- Datum: plan centre; x right, y rearward, mm.
- Middle deck of an indoor robot, between welded frame and upper body. It carries electronics; cables rise through it.
- Body outline: 660 wide; ends are 12.5° vees, apex y ±506, nose R300, corners R70.
- Frame below: M6 nuts at x ±148, y −305, −110, 110, 280.
- Posts above, M8 screws from below: (±105, −362), (±105, −240), (±240, 0), (±112, 340). A hard arm stop puts 1,050 N on each front post.
- M4 for units: (±98, −192/92), (−225±43, −242/−58), (−225±33, 63/207), (225, −212/−88).
- M4 for wall tabs: (±284, −272/20/300), (±60, 424).
- M3 for a board: (225±35, 130±50).
- Left edge: M4 door screws at y −200 and 20, through ears 20 wide, 2 thick, flush with the body.
- 50 a year.

Almost everything here is a hole in a flat sheet, so the plate is laser-cut from 6061-T6, then drilled and tapped in a jig.

Thickness comes from the front posts. The farther pair stands 78 mm from the nearest frame screw: 1,050 N × 0.078 m = 82 N m. Taken over 60 mm of plate 10 mm thick, that is 82 MPa against a yield of about 276. Ten millimetres also gives the M4 units a full thread without nuts, and leaves 3 mm of metal on each side of the door's threads in the edge.

The outline lies 1 mm inside the body's. Two shallow notches on the left take the door's ears, so they end flush. Nine windows with 18 mm corners let cables through and save weight; the metal between them runs past the posts and the frame screws. The cut edges are broken by 0.25 mm, since hands meet them.

The model, in CadQuery:

```python
"""Chassis plate. z runs up from the floor the robot stands on; the plate's underside lies at 178."""

import math
import cadquery as cq

PITCH = {2: 0.4, 2.5: 0.45, 3: 0.5, 4: 0.7, 5: 0.8, 6: 1.0, 8: 1.25, 12: 1.75}
CORE = {2: 1.6, 2.5: 2.05, 3: 2.5, 4: 3.3, 5: 4.2, 6: 5.0, 8: 6.8, 12: 10.2}
CLEAR = {2: 2.4, 2.5: 2.9, 3: 3.4, 4: 4.5, 5: 5.5, 6: 6.6, 8: 9.0}
EDGE_BREAK = 0.25  # on cut sheet that a hand can meet
HALF_W, APEX, FLANK, NOSE_R, CORNER_R = 330, 506, 12.5, 300, 70
SKIN = 2
CHASSIS_Z, CHASSIS_T = 178, 10
CHASSIS_TOP = CHASSIS_Z + CHASSIS_T
DOOR_EARS, DOOR_EAR = (-200, 20), 20  # the battery door in the left skirt: its two ears
WAIST_X = 300
WAIST_Y = (-300, 440)
FRAME_SCREW_X, FRAME_SCREW_Y = 148, (-305, -110, 110, 280)
POSTS = [(side * x, y) for x, y in ((105, -362), (105, -240), (240, 0), (112, 340)) for side in (1, -1)]
UNITS = {"Arm controller": ((220, 270, 130), [(0, -50)]), "Computer": ((110, 170, 62), [(-225, -150)]),
         "Router": ((90, 130, 30), [(-225, 135)]), "Safety controller": ((70, 110, 90), [(225, -150)])}
UNIT_EAR = 14
BODY_BOARD = (80, 110)
BODY_BOARD_AT = (225, 130)


def corners(x, y, at=(0, 0)):
    return [(at[0] + sx * x, at[1] + sy * y) for sx, sy in ((1, 1), (-1, 1), (-1, -1), (1, -1))]


def plan(inset=0.0):
    """Corners (x, y) of the outline, anticlockwise from the nose."""
    x, apex = HALF_W - inset, APEX - inset / math.cos(math.radians(FLANK))
    y = apex - x * math.tan(math.radians(FLANK))
    return [(0, -apex), (x, -y), (x, y), (0, apex), (-x, y), (-x, -y)]


def unit_screws(size, at=(0, 0)):
    w, length, _ = size
    return [(at[0] + x, at[1] + s * (length + UNIT_EAR) / 2) for s in (1, -1) for x in ((-w / 2 + 12, w / 2 - 12) if w > 80 else (0,))]


def unit_seats():
    return [p for size, places in UNITS.values() for at in places for p in unit_screws(size, at)]


def waist_seats(inset=0.0):
    back = [(x, WAIST_Y[1] - inset) for x in (-60, 60)]
    return [(s * (WAIST_X - inset), y) for s in (1, -1) for y in (-272, 20, 300)] + back


def body_board_posts():
    return corners(BODY_BOARD[0] / 2 - 5, BODY_BOARD[1] / 2 - 5, BODY_BOARD_AT)


def frame_screws():
    return [(s * FRAME_SCREW_X, y) for s in (1, -1) for y in FRAME_SCREW_Y]


plate = (
    cq.Workplane("XY", origin=(0, 0, CHASSIS_Z))
    .polyline(plan(1)).close()
    .extrude(CHASSIS_T)
    .edges("|Z and (<X or >X)").fillet(CORNER_R - 1)
    .edges("|Z and (<Y or >Y)").fillet(NOSE_R - 1)
)

windows = [(-80, 80, -388, -220), (-125, 125, 125, 295), (-82, 82, 312, 388), (178, 216, -40, 40), (-216, -178, -40, 40)]
windows += [(s * 182, s * x, y0, y1) for s in (1, -1) for x, y0, y1 in ((285, -400, -292), (265, 235, 380))]
for x0, x1, y0, y1 in windows:
    window = (
        cq.Workplane("XY", origin=((x0 + x1) / 2, (y0 + y1) / 2, CHASSIS_Z))
        .rect(abs(x1 - x0), y1 - y0)
        .extrude(CHASSIS_T)
        .edges("|Z").fillet(18)
    )
    plate = plate.cut(window)

for y in DOOR_EARS:
    notch = cq.Workplane("XY", origin=(-HALF_W, y, CHASSIS_Z)).box(SKIN, DOOR_EAR + 2, CHASSIS_T, centered=(False, True, False))
    plate = plate.cut(notch)

# The cut edges on both faces are broken before the screw holes are drilled.
plate = plate.faces("|Z").edges().chamfer(EDGE_BREAK)

# Tapped holes for the door's ears; a blind one is drilled three pitches deeper than its thread.
door_screws = cq.Workplane("YZ", origin=(SKIN - HALF_W, 0, CHASSIS_Z + CHASSIS_T / 2)).pushPoints([(y, 0) for y in DOOR_EARS])
plate = plate.cut(door_screws.circle(4 / 2).extrude(10))
plate = plate.cut(door_screws.circle(CORE[4] / 2).extrude(10 + 3 * PITCH[4]))

for points, d in (
    (frame_screws(), CLEAR[6]),
    (POSTS, CLEAR[8]),
    (unit_seats() + waist_seats(16), 4),
    (body_board_posts(), 3),
):
    plate = plate.faces(">Z").workplane(origin=(0, 0, CHASSIS_TOP)).pushPoints(points).hole(d)

result = plate
```
